A folding drone has four arms, each with a motor at its tip; 400,000 a year, one design for all corners. Datum: fold axis at the arm's underside; x to the motor, z up, mm.

- Pivots, 11 across: a post to z 4.6 and a collar from above down to z 6.5. The jaws' faces are at z -0.15 and 8.15.
- Open, the shoulder's wall ends in the plane x 0, out to 9.9.
- Motor axis at x 48, seat at z 9: spigot 5.6, three M1.6 on a 10 circle, one of them at x 53. Its leads come out at x 41.4, and their 7.3 x 2 plug must pass into the arm.
- A 1.1 thick cover closes the underside, with 1.4 screws at (6.1, ±5.5). A cap under the motor has them at (50.8, ±7.6).
- A light board at x 23, top at z 3.2, and a detent plunger near the pivot, top at z 5.25, must stay down.
- On that board, at x 21.2, foam 5 square and 4 thick grips five wires, up to 0.8 thick, which leave up through the collar.
- 10 N upward at x 56.6.

Wires, lamp and detent have to go in from below, so the arm is an ABS channel, open underneath and parted there. It is symmetrical about its length, so one mould serves left and right.

The root ring has a radius of 8.2 mm and is 8 mm high, with 0.15 mm to each jaw. Its bore is 11.24 mm at the top and opens slightly downward for draft. The beam starts 9.7 mm wide either side, and that step beside the ring meets the shoulder's wall as the open stop.

The roof is 1.1 mm. Above the cover the side walls are 2 mm, which also gives the cover a ledge. The beam is weakest at x 2.4, where the bore cuts its roof; there 10 N makes at most 0.54 N m and about 14 MPa.

The motor stands on a 1.8 mm pad, screwed from inside, and a slot of 7.8 x 2.6 mm passes its plug. Ribs from the roof hold down the light board and plunger. A pad at z 6.6 squeezes the foam by about a third over the wires.

CAD program (OpenSCAD, mm):

```openscad
// Arm beam. Its underside, the brief's z 0, lies at z 28 here.

$fn = 96;
eps = 0.01;

WALL = 1.1;
DRAFT = 1;
PILOT = 1.1;  // for thread-forming screws of 1.4
HEAD_ROOM = 3.1;  // counterbore for their heads
BOSS = 3.2;
SEAT = 1.2;  // plastic under a screw's head
M16_CLEAR = 1.8;
ARM = 48;
ARM_Z = 28;
ARM_TOP = 36;
ARM_ROOT_Y = 9.7;
ARM_TIP_Y = 7.7;
ARM_EDGE_R = 1.4;
RING_R = 8.2;
POST_R = 5.5;
FOLD_PLAY = 0.12;
SPRING_FITTED = 5.7;
SPRING_X = POST_R + 1;
PLUNGER_H = 4.1;
// foam that presses the wires against a pad on the arm's roof, squeezed 30%
WIRE_CLAMP = [5, 5, 4];
WIRE_CLAMP_X = 21.2;
ANVIL_Z = 34.6;
// the cover's screws beside the pivot, the seat of their heads, and its far end, which lies on the motor's cap
COVER_SCREW = [6.1, 5.5];
COVER_SEAT_Z = ARM_Z + 1.4;
COVER_END = 38.7;
POD_R = 12;
POD_TOP = 37;
POD_EDGE_R = 0.8;
MOTOR_PAD = 1.8;
CAP_SCREW = [2.8, 7.6];
CAP_SEAT_Z = 24.4;
BOARD_T = 1.0;
LIGHT_Z = ARM_Z + 2 * WALL;
ARM_RIBS = [17.7, 29.5];
BEAM_WALL = 2;
MOTOR_PCD = 10;
MOTOR_PILOT = 5.6;
MOTOR_WIRE_X = -6.6;
MOTOR_LEAD_SLOT = [2.6, 7.8];  // lets the motor's plug through the pod

function polar(radius, degrees, centre = [0, 0]) = centre + radius * [cos(degrees), sin(degrees)];

// The spots and their mirror images across the arm's centre line.
function pair(spots) = [for (p = spots, side = [1, -1]) [p[0], side * p[1]]];

// Side of a drafted wall with a rounded top edge, as [inset, z] from the foot at z0 to the top at z1.
function rounded_side(z0, z1, r, steps = 24) =
    let (inset = (z1 - r - z0) * tan(DRAFT) + r / cos(DRAFT))
    concat([[0, z0]], [for (i = [0 : steps])
        let (a = DRAFT + (90 - DRAFT) * i / steps)
        [inset - r * cos(a), z1 - r + r * sin(a)]]);

MOTOR = [ARM, 0];
CAP_SCREWS = pair([MOTOR + CAP_SCREW]);
COVER_SCREWS = pair([COVER_SCREW]);
MOTOR_SCREWS = [for (a = [0, 120, 240]) polar(MOTOR_PCD / 2, a, MOTOR)];

roof = POD_TOP - MOTOR_PAD;
ledge = ARM_Z + WALL;

// A round boss or hole at each spot: d across at z0, widening by the angle toward z1.
module pegs(spots, d, z0, z1, angle = 0) {
    h = abs(z1 - z0);
    far_r = d / 2 + h * tan(angle);
    for (p = spots)
        translate([p[0], p[1], min(z0, z1)])
            cylinder(h = h, r1 = z1 > z0 ? d / 2 : far_r, r2 = z1 > z0 ? far_r : d / 2);
}

// A rib or pocket at each spot: its size at z0, widening by the angle toward z1.
module blocks(spots, size, z0, z1, angle = 0) {
    grow = 2 * (z1 - z0) * tan(angle);
    for (p = spots)
        translate([p[0], p[1], z0])
            linear_extrude(height = z1 - z0, scale = [1 + grow / size[0], 1 + grow / size[1]])
                square(size, center = true);
}

// Tapered beam, its long sides and its root end moved inward.
module beam_plan(side, root) {
    taper = atan((ARM_ROOT_Y - ARM_TIP_Y) / ARM);
    y0 = ARM_ROOT_Y - root * tan(taper) - side / cos(taper);
    y1 = ARM_TIP_Y - side / cos(taper);
    polygon([[root, -y0], [ARM, -y1], [ARM, y1], [root, y0]]);
}

// The beam from z0 to z1, narrowing by the angle toward z1.
module drafted_beam(inset, z0, z1, angle = DRAFT) {
    top = inset + (z1 - z0) * tan(angle);
    hull() {
        translate([0, 0, z0]) linear_extrude(eps) beam_plan(inset, inset);
        translate([0, 0, z1 - eps]) linear_extrude(eps) beam_plan(top, top);
    }
}

// Root ring, beam and motor pod; the step beside the ring is the stop of the open arm.
module arm_skin() {
    pegs([[0, 0]], 2 * RING_R, ARM_Z, ARM_TOP, -DRAFT);
    hull()
        for (p = rounded_side(ARM_Z, ARM_TOP, ARM_EDGE_R))
            translate([0, 0, max(ARM_Z, p[1] - eps)])
                linear_extrude(eps)
                    beam_plan(p[0], (p[1] - ARM_Z) * tan(DRAFT));
    translate([ARM, 0, 0])
        rotate_extrude()
            polygon(concat(
                [[0, ARM_Z]],
                [for (p = rounded_side(ARM_Z, POD_TOP, POD_EDGE_R)) [POD_R - p[0], p[1]]],
                [[0, POD_TOP]]));
}

// thickens the walls above the cover, which lies on it
module lining() {
    difference() {
        drafted_beam(WALL / 2, ledge, ARM_TOP, 0);
        drafted_beam(BEAM_WALL, ledge - eps, ARM_TOP + eps);
        blocks([MOTOR], [2 * (ARM - COVER_END) + 1.4, 2 * POD_R], ledge - eps, ARM_TOP + eps, -DRAFT);
        pegs(COVER_SCREWS, HEAD_ROOM + 2.3, ledge - eps, COVER_SEAT_Z + SEAT);
    }
}

module room() {
    difference() {
        union() {
            drafted_beam(WALL, ARM_Z - eps, ARM_TOP - WALL);
            pegs([MOTOR], 2 * (POD_R - WALL), ARM_Z - eps, POD_TOP - WALL, -DRAFT);
        }
        lining();
        // the ring is solid behind the post
        blocks([[-RING_R, 0]], [2 * (RING_R + BEAM_WALL + 0.3), 4 * RING_R], ARM_Z - 2 * eps, ARM_TOP, DRAFT);
        pegs([MOTOR], 2 * POD_R, roof, POD_TOP);
        pegs(CAP_SCREWS, BOSS, ledge, POD_TOP, DRAFT);
        pegs(COVER_SCREWS, BOSS, COVER_SEAT_Z + SEAT, ARM_TOP, DRAFT);
        blocks(pair([COVER_SCREW + [0, 1.5]]), [BOSS - 0.4, 2.4], COVER_SEAT_Z + SEAT, ARM_TOP, 0.5);
        // keep the light board down
        blocks(pair([for (x = ARM_RIBS) [x, 5.4]]), [1, 6], LIGHT_Z + BOARD_T, ARM_TOP, 0.5);
        // keeps the detent's plunger down
        blocks([[SPRING_X + SPRING_FITTED / 2, 0]], [SPRING_FITTED + 1, 1], ledge + PLUNGER_H + 0.15, ARM_TOP, 0.5);
        blocks([[WIRE_CLAMP_X, 0]], [WIRE_CLAMP[0] + 0.4, WIRE_CLAMP[1] + 1], ANVIL_Z, ARM_TOP);
    }
}

module beam() {
    difference() {
        arm_skin();
        room();
        pegs([[0, 0]], 2 * (POST_R + FOLD_PLAY), ARM_TOP + eps, ARM_Z - eps, 0.5);
        pegs([MOTOR], MOTOR_PILOT + 0.2, roof - eps, POD_TOP + eps);
        pegs(MOTOR_SCREWS, M16_CLEAR, roof - eps, POD_TOP + eps);
        translate([ARM + MOTOR_WIRE_X, 0, roof - eps])
            linear_extrude(MOTOR_PAD + 2 * eps)
                offset(r = 0.6)
                    square(MOTOR_LEAD_SLOT - [1.2, 1.2], center = true);
        pegs(CAP_SCREWS, PILOT, ARM_Z, CAP_SEAT_Z + 9);
        pegs(COVER_SCREWS, PILOT, COVER_SEAT_Z, ARM_TOP - WALL);
    }
}

beam();
```
